This is the side frame of a racing drone's cage. Two stand upright, 19 mm apart inside, and one design should serve both sides; 6,000 a year.

Measure y aft from the board stack's centre and z up from the base plate. The plate is 3 mm thick, with slots 4.4 × 2.2 mm at y = -27.2 and 22.2. M3 screws hold cross-ties at (-29.5, 3), (23.5, 3) and (-16.5, 29.8). A camera is clamped by an M2 screw with a 3.8 mm head at (-30, 20), and tilts about it.

A 1 mm board enters sideways at y = 22.4 to 23.4, z = 8.6 to 13.4. The main boards stick out through the frame: y = ±14 up to z = 14, then ±13 up to 20.1, and their nuts ±12 up to 21.7. Live motor wires cross low down, out to y = ±17.5. The frame is lowered over all this when wired.

It takes 50 N pressed anywhere on its top.

Boards and live wires pass through this frame, so it should insulate: 2 mm woven glass-epoxy, drilled and routed from sheet. Being flat, with plain holes, one piece serves both sides.

It has to come down over wired boards, so it is an arch, open at the foot between two legs. Each leg has a tab 4.2 mm long and 2.6 mm deep, which stays inside the 3 mm plate; chamfered tips find the slots. Beside each tab a shoulder rests on the plate and takes the push.

Behind the top the band narrows to about 3 mm. With 50 N there, 14.5 mm from the rear screw, the moment is 50 × 38.5 × 14.5 / 53 = 527 N·mm, and the stress 527 / 3 = 176 MPa, about half of what the sheet bears along its threads. The band slopes about 25° there, and askew to its threads the sheet bears less, so the pieces are routed with one set of threads along this band.

Two windows at the nose leave a slanting strut, which widens to a lobe under the camera screw's head. The two inner corners where the lobe meets the strut are drawn sharp; the cutter leaves its own radius there, which does no harm. A rounded slot, 1.25 mm wide, takes the small board's tab.

CAD program (CadQuery, mm):

```python
"""Arch. z = 0 lies 5 mm below the top of the base plate (DECK), from which the brief measures: take 5 off for the brief's z."""

from math import cos, radians, sin
import cadquery as cq

PIVOT = (-30, 25)  # camera axis: y, z
M2_CLEAR = 2.2
M2_HEAD = (3.8, 2, 1.5)
M3_CLEAR = 3.2
PLATE_T = 3
PLATE_Z = M2_HEAD[1]  # it stands on the heads of the motor screws
DECK = PLATE_Z + PLATE_T
TAB_Y = (-27.2, 22.2)
TAB_L = 4.2
TAB_H = 2.6
RELIEF_R = 0.6
ARCH_T = 2
ARCH_BACK = [(-32, DECK), (-38, 14), (-41.5, 22), (-41.5, 29.5), (-36.5, 35.7), (-27, 38.4), (-15, 38.5), (0, 35.5),
             (13.5, 30), (23, 23), (28.7, 16), (29.3, 10), (27, DECK)]
STACK_WINDOW = [(-25.2, 12), (-24, 20), (-20.5, 27), (-13, 31.3), (-3, 31.8), (9, 29), (17.5, 23.2), (21, 15.5), (20.4, 9)]
EYE_WINDOW, EYE_CORNER = [(-38.3, 22.3), (-38.5, 28), (-35, 32.6), (-29, 34.5), (-23, 34.8)], (-24.5, 29.2)
CHEEK_WINDOW, CHEEK_TOP = [(-37.4, 19.2), (-34.5, 14.3), (-29.7, 10.6)], (-26.6, 23.5)
LOBE_R, WINDOW_R = 3.3, 0.8
STANDOFF = (-16.5, 34.8)
CROSSBAR_AF = 6
CROSSBARS = [(y, DECK + CROSSBAR_AF / 2) for y in (-29.5, 23.5)]
CAGE_SCREWS = [STANDOFF, *CROSSBARS]
TAIL_BOARD_Y = 22.4
TAIL_BOARD_T = 1
TAIL_TAB_Z = (13.6, 18.4)
TAIL_PLAY = 0.25


def polar(r, angle):
    return r * cos(radians(angle)), r * sin(radians(angle))


def arch_blank():
    """Drawn flat: x is the aircraft's y, y its z."""
    half = TAB_L / 2
    (front, rear), foot = TAB_Y, DECK - TAB_H
    return (
        cq.Workplane("XY")
        .moveTo(*ARCH_BACK[0])
        .lineTo(front - half, DECK)
        .threePointArc((front - half + RELIEF_R, DECK - RELIEF_R), (front - half, DECK - 2 * RELIEF_R))
        .lineTo(front - half, foot)
        .lineTo(front + half, foot)
        .lineTo(front + half, DECK)
        .spline([(front + half, DECK), *STACK_WINDOW, (rear - half, DECK)], tangents=[(0, 1), (0, -1)])
        .lineTo(rear - half, foot)
        .lineTo(rear + half, foot)
        .lineTo(rear + half, DECK - 2 * RELIEF_R)
        .threePointArc((rear + half - RELIEF_R, DECK - RELIEF_R), (rear + half, DECK))
        .lineTo(*ARCH_BACK[-1])
        .spline(ARCH_BACK)
        .wire()
        .extrude(ARCH_T)
        .edges("|Z and <Y")
        .chamfer(0.4)
    )


def arch_windows():
    dx, dy = polar(LOBE_R / 6, 110)
    lobe = cq.Workplane("XY").center(PIVOT[0] + dx, PIVOT[1] + dy).circle(5 * LOBE_R / 6).extrude(ARCH_T)
    eye = (
        cq.Workplane("XY")
        .spline(EYE_WINDOW)
        .lineTo(*EYE_CORNER)
        .close()
        .extrude(ARCH_T)
        .edges("|Z")
        .fillet(WINDOW_R)
        .cut(lobe)
    )
    cheek = (
        cq.Workplane("XY")
        .spline(CHEEK_WINDOW)
        .lineTo(*CHEEK_TOP)
        .close()
        .extrude(ARCH_T)
        .edges("|Z and (not <Y)")
        .fillet(WINDOW_R)
        .edges("|Z and <Y")
        .fillet(2 * WINDOW_R)
    )
    return eye.union(cheek)


tail_slot = (
    cq.Workplane("XY")
    .center(TAIL_BOARD_Y + TAIL_BOARD_T / 2, sum(TAIL_TAB_Z) / 2)
    .slot2D(TAIL_TAB_Z[1] - TAIL_TAB_Z[0] + TAIL_BOARD_T + TAIL_PLAY, TAIL_BOARD_T + TAIL_PLAY, 90)
    .extrude(ARCH_T)
)
cage_holes = cq.Workplane("XY").pushPoints(CAGE_SCREWS).circle(M3_CLEAR / 2).extrude(ARCH_T)
pivot_hole = cq.Workplane("XY").pushPoints([PIVOT]).circle(M2_CLEAR / 2).extrude(ARCH_T)

result = arch_blank().cut(arch_windows()).cut(tail_slot).cut(cage_holes).cut(pivot_hole)
```
